- Clamp plate between a terminal screw and the conductor under it. Datum: screw axis and the terminal's contact face.
- Screw: M5, 2 N·m, about 2,000 N, through a spring washer 10 mm across.
- Terminal: a flat plate 1.2 mm thick. One straight edge lies 5 mm from the axis, on the side where no wire enters.
- Conductors: ring lugs up to 10 mm wide or bare wire to 4 mm², from the front or from the end opposite that edge.
- Motion: rises 3.2 mm with the screw. It must not turn with it or let strands escape past the straight edge.
- Case: beside that edge a recess reaches 6.5 mm from the axis and 4.7 mm below the contact face at its middle, and 0.3 mm less in both 5 mm to either side.
- 200,000 a year, indoors.

The plate must stay open on two sides for wires, so the guide goes where none enters. A single skirt is bent down there, along the terminal's straight edge. It stops the plate from turning and closes that side to loose strands.

The skirt's inner face is 5.25 mm from the axis, which leaves 0.25 mm to the terminal and clears a 10 mm lug. With the play in the 5.3 mm hole, the plate can turn about 5 degrees. The skirt drops 4.2 mm, so at the full 3.2 mm lift it still overlaps the terminal by 1 mm. Screwed right down, it stays at least 0.2 mm off the recess floor.

The clamping face is 10 mm wide and 0.8 mm thick, matched to the washer. Steel DC01 bends easily to the 0.4 mm inner radius and is plated against rust. A progressive die makes the whole shape from one strip.

The model, in CadQuery:

```python
"""Saddle. A flat clamp plate, open toward both sides where wires enter. Its skirt slides down the terminal's straight edge:
it keeps the plate from turning, and shuts a bare wire in beside the screw."""

import cadquery as cq

PLATE_L = 10
SADDLE_W, SADDLE_T, SADDLE_BEND_R, SADDLE_HOLE = 10, 0.8, 0.4, 5.3
SKIRT_AT = PLATE_L / 2 + 0.25
SKIRT_DROP = 4.2

back = SKIRT_AT + SADDLE_T
saddle = (
    cq.Workplane("YZ")
    .polyline([
        (-PLATE_L / 2, 0),
        (SKIRT_AT, 0),
        (SKIRT_AT, -SKIRT_DROP),
        (back, -SKIRT_DROP),
        (back, SADDLE_T),
        (-PLATE_L / 2, SADDLE_T),
    ])
    .close()
    .extrude(SADDLE_W / 2, both=True)
    .edges(cq.selectors.NearestToPointSelector((0, back, SADDLE_T)))
    .fillet(SADDLE_BEND_R + SADDLE_T)
    .edges(cq.selectors.NearestToPointSelector((0, SKIRT_AT, 0)))
    .fillet(SADDLE_BEND_R)
    .faces(">Z")
    .workplane(origin=(0, 0, 0))
    .hole(SADDLE_HOLE)
)

result = saddle
```
